A 50 mm pin carries the pitching deck of a site carrier. It must neither turn in its housing nor slide out, and it has to come out for service.

- The pin's end stands 7.5 mm above the housing's face. Over that height it has one flat, 20.5 mm from the axis.
- The end has an M16 thread, for a bolt with a washer of 56 mm diameter and 5 mm thickness.
- The housing's face has an M8 thread 37 mm from the pin's axis, on the side of the flat.
- Bush friction can try to turn the pin with 250 N m.
- The place is wet and muddy.
- One per machine, 120 a year.

A plate that fits over the pin's flat and is bolted to the housing stops the turning. The washer, clamped on top of it, stops the pin from sliding one way; the shoulder below the pin's flat meets the plate's underside and stops it the other way. I laser-cut it from 8 mm S355 and zinc plate it.

At 8 mm it stands 0.5 mm higher than the pin's end, so the washer clamps the plate and not the pin alone. The opening is 50.2 mm across with a flat 20.6 mm from the axis. That is 0.1 mm of play, so the pin can barely rock.

The M8 bolt holds 250 N m / 37 mm = 6.8 kN, which presses on its hole with 6,800 / (8 x 8) = 106 MPa. An 8 mm rim surrounds the pin and carries the washer's edge. The tail ends in a 12 mm radius round the bolt's 9 mm hole.

CAD program (FreeCAD, mm):

```python
"""Pivot flag."""

import math
import FreeCAD as App
import Part
from FreeCAD import Vector

SLOT_PLAY = 0.1
PIN_FLAT = 4.5
FLAG_T, FLAG_RIM, FLAG_REACH, FLAG_BOLT = 8, 8, 37, 8  # the flag fits over the pin's flat and is bolted to the housing
PIVOT_D = 50


def wrap(*posts):
    """The outline that a string takes anticlockwise round circles (x, y, radius)."""
    posts = [(Vector(x, y, 0), r) for x, y, r in posts]
    ways = [math.atan2((q - p).y, (q - p).x) - math.acos((r - s) / (q - p).Length) for (p, r), (q, s) in zip(posts, posts[1:] + posts[:1])]
    bends = []
    for k, (p, r) in enumerate(posts):
        a, turn = ways[k - 1], (ways[k] - ways[k - 1]) % math.tau
        bends.append([p + Vector(math.cos(a + f * turn), math.sin(a + f * turn), 0) * r for f in (0, 0.5, 1)])
    edges = []
    for (a, m, b), (following, _, _) in zip(bends, bends[1:] + bends[:1]):
        edges.append(Part.Arc(a, m, b).toShape())
        edges.append(Part.LineSegment(b, following).toShape())
    return Part.Face(Part.Wire(edges))


CLEAR = {3: 3.4, 4: 4.5, 5: 5.5, 6: 6.6, 8: 9, 10: 11, 12: 13.5, 16: 17.5, 20: 22}  # clearance holes, ISO 273
d = PIVOT_D

plate = wrap((0, 0, d / 2 + FLAG_RIM), (FLAG_REACH, 0, 1.5 * FLAG_BOLT)).extrude(Vector(0, 0, FLAG_T))

# the bore, less the part that fills the pin's flat
bore = Part.makeCylinder(d / 2 + SLOT_PLAY, FLAG_T)
flat = Part.makeBox(PIN_FLAT - SLOT_PLAY + 1, d - 6, FLAG_T, Vector(d / 2 - PIN_FLAT + SLOT_PLAY, -d / 2 + 3, 0))
plate = plate.cut(bore.cut(flat))

plate = plate.cut(Part.makeCylinder(CLEAR[FLAG_BOLT] / 2, FLAG_T, Vector(FLAG_REACH, 0, 0)))

result = plate
Part.show(result)
```
